An electrician who opens a bypass cabinet must be warned, before removing the inner cover, that 400 V parts lie behind it. Design the blank for the warning label.

- It sits on a flat, powder-coated aluminium cover and is read through the door's window as well as with the door open.
- The free area of the cover that shows in the window is about 390 mm wide and 225 mm high.
- The print needs a warning triangle 50 mm high (58 mm wide) and, beside it, a block of text 70 mm wide.
- It must stay on and stay legible for 20 years indoors at 0 to 40 °C, with occasional wiping.
- It must not need holes in the cover, which shields live parts.
- 500 a year.

Self-adhesive polyester film suits a label that has to last 20 years: it does not soak up moisture as paper does, and it can be wiped. The adhesive also leaves the cover unpierced. At 500 a year the film is laser cut, without a die.

The blank is 150 × 84 mm. Triangle and text take 58 + 70 = 128 mm of the width, which leaves 22 mm for the two margins and the space between them. Above and below the triangle 17 mm remain. The label fills less than half of the free area's width and height, so it can be placed clear of the window's frame.

The film is 0.25 mm thick and follows the flat cover closely. Its corners are rounded to 1 mm, because a sharp tip is the first place to lift when someone wipes across it.

CAD program (CadQuery, mm):

```python
"""Hazard label."""

import cadquery as cq

LABEL_T = 0.25
HAZARD_LABEL = (150, 84)


result = (
    cq.Workplane("XY")
    .box(*HAZARD_LABEL, LABEL_T, centered=(True, True, False))
    .edges("|Z")
    .fillet(1)
)
```
